Each large joint of a welding positioner is turned through a gear that lies round its bearing and is clamped with it to a hub. The datum is the joint's axis and the bearing face nearer the hub. The bearing's outer ring is 380 in diameter and 40 wide, with 16 M12 screws on a 350 circle that pass on into the hub. The hub's face lies 12 beyond the datum face, behind a 2 mm sheet with a 327 bore, and has a centring recess 326 in diameter and 6 deep. A pinion of module 5 with 20 teeth runs 260 from the axis; its teeth reach 42 back from the datum face, and its centre distance can be adjusted by 0.4 either way. Peak torque is 6,300 N m and the ratio 4.2. A guard leaves a radius of 246. Greased; 36 a year.

The ratio gives 84 teeth and a pitch diameter of 420. The root circle is 407.5, which leaves 13.7 mm of steel outside the 380 bearing bore. At peak the tooth force is 6,300/0.21 = 30 kN. Over a 38 mm face that is 158 MPa before the tooth-form factor, or about 350 MPa with it, so I choose 42CrMo4 and harden the teeth by induction. The pinion overlaps the face by 2 mm at each end.

A 10 mm web fills the space between the bearing and the sheet and takes the 16 screws. A 325.9 spigot, 7 high, passes through the sheet and enters the hub's recess by 5, so one part centres both bearing and hub.

The blank is turned from a ring, drilled and hobbed. The teeth stay unground, because the adjustable pinion can take up the backlash at their tightest place. It cannot follow runout, of which each 0.1 mm adds 0.07 mm of backlash elsewhere. So the ring is clocked on its teeth while the bore is ground, and the spigot is then ground true to the bore, so that all three share an axis.

The part in build123d (millimetres):

```python
"""Ring gear. The brief's datum face is at z = 70, and the hub lies toward +z."""

import math
from types import SimpleNamespace
from build123d import *

WELDMENT_FIT = 0.1
LEAD_IN = 1
CLEAR = {5: 5.5, 6: 6.6, 8: 9, 10: 11, 12: 13.5}
HOB_NOSE = 0.3  # modules


def ring(circle, count, start=0, centre=(0, 0)):
    """Places on a pitch circle."""
    turns = [math.radians(start + 360 * k / count) for k in range(count)]
    return [(centre[0] + circle / 2 * math.cos(a), centre[1] + circle / 2 * math.sin(a)) for a in turns]


def polar(radius, angle):
    return ring(2 * radius, 1, angle)[0]


BIG_BEARING = SimpleNamespace(bore=210, od=380, wide=40, track=297.3, roller=16, holes=16, inner=240, outer=350, screw=12, hole=14, head=20, sink=13)
BACKLASH = 0.02
RING_GEAR = SimpleNamespace(module=5, teeth=84, backlash=BACKLASH)
BEARING_AT = 30
GEAR_FLOOR = BEARING_AT + BIG_BEARING.wide
GEAR_TEETH_WIDE, GEAR_FLANGE_T, GEAR_FLANGE_OD, GEAR_FLANGE_ID, GEAR_SPIGOT, GEAR_SPIGOT_HIGH = 38, 10, 404, 314, 326, 7
SHIELD_AT = GEAR_FLOOR + GEAR_FLANGE_T


def tip_diameter(gear):
    return gear.module * (gear.teeth + 2)


DOWN = (Align.CENTER, Align.CENTER, Align.MAX)


def at_level(z, places, below=False):
    """Hole places on a face; below: the holes are drilled upward."""
    return Locations(*(Pos(x, y, z) * Rot(180 * below, 0, 0) for x, y in places))


def seat_bore(d, depth=None):
    """A fitting bore with its lead-in, at each current place."""
    Hole(d / 2, depth)
    Cone(d / 2, d / 2 + LEAD_IN, LEAD_IN, align=DOWN, mode=Mode.SUBTRACT)


def half_section(*corners, edge=LEAD_IN):
    """Half of a turned piece from (diameter, level) corners, counter-clockwise, with its outside corners chamfered."""
    points = [Vector(d / 2, z) for d, z in corners]
    outside = [b for a, b, c in zip(points[-1:] + points, points, points[1:] + points[:1]) if (b - a).cross(c - b).Z > 0 and b.X > 0]
    with BuildSketch() as section:
        Polygon(*points, align=None)
        if edge:
            chamfer([v for v in section.vertices() if any((Vector(v) - p).length < 1e-6 for p in outside)], edge)
    return Plane.XZ * section.sketch


def teeth(gear):
    """A spur gear's outline with a tooth on +x: 20 degree involute flanks, and the root fillets that a hob leaves."""
    pressure, pitch_r, tip, step = math.radians(20), gear.module * gear.teeth / 2, tip_diameter(gear) / 2, 360 / gear.teeth
    base, root, nose = pitch_r * math.cos(pressure), pitch_r - 1.25 * gear.module, HOB_NOSE * gear.module
    sunk = pitch_r - root - nose
    aside = (math.pi * gear.module + gear.backlash) / 4 - sunk * math.tan(pressure) - nose / math.cos(pressure)

    def flank(r):
        involute = lambda radius: math.tan(math.acos(base / radius)) - math.acos(base / radius)
        return r, math.degrees((math.pi * gear.module - gear.backlash) / (4 * pitch_r) + involute(pitch_r) - involute(r))

    def root_fillet(lean):
        x, y = sunk * math.tan(lean) + nose * math.sin(lean), pitch_r - sunk - nose * math.cos(lean)
        return math.hypot(x, y), step / 2 - math.degrees(math.atan2(x, y) - (sunk * math.tan(lean) - aside) / pitch_r)

    low = [root_fillet((math.pi / 2 - pressure) * k / 5) for k in range(6)]
    high = [flank(low[-1][0] + (tip - low[-1][0]) * (k / 4) ** 1.5) for k in range(1, 5)]
    with BuildLine() as tooth:
        for side in (-1, 1):
            Spline(*(polar(r, side * angle) for r, angle in low + high))
        CenterArc((0, 0), tip, -high[-1][1], 2 * high[-1][1])
        CenterArc((0, 0), root, low[0][1], step - 2 * low[0][1])
    return Face(Wire([edge.rotate(Axis.Z, step * k) for k in range(gear.teeth) for edge in tooth.edges()]))


def outer_screws(bearing):
    return ring(bearing.outer, bearing.holes)


spigot, top, mid = GEAR_SPIGOT - WELDMENT_FIT, SHIELD_AT + GEAR_SPIGOT_HIGH, BEARING_AT + GEAR_TEETH_WIDE / 2
with BuildPart() as gear:
    extrude(Pos(0, 0, BEARING_AT) * teeth(RING_GEAR), GEAR_TEETH_WIDE, dir=(0, 0, 1))
    revolve(half_section((GEAR_FLANGE_ID, mid), (GEAR_FLANGE_OD, mid), (GEAR_FLANGE_OD, SHIELD_AT), (spigot, SHIELD_AT), (spigot, top), (GEAR_FLANGE_ID, top)), Axis.Z)
    with at_level(BEARING_AT, [(0, 0)], below=True):
        seat_bore(BIG_BEARING.od, BIG_BEARING.wide)
    with at_level(SHIELD_AT, outer_screws(BIG_BEARING)):
        Hole(CLEAR[BIG_BEARING.screw] / 2)

result = gear.part
```
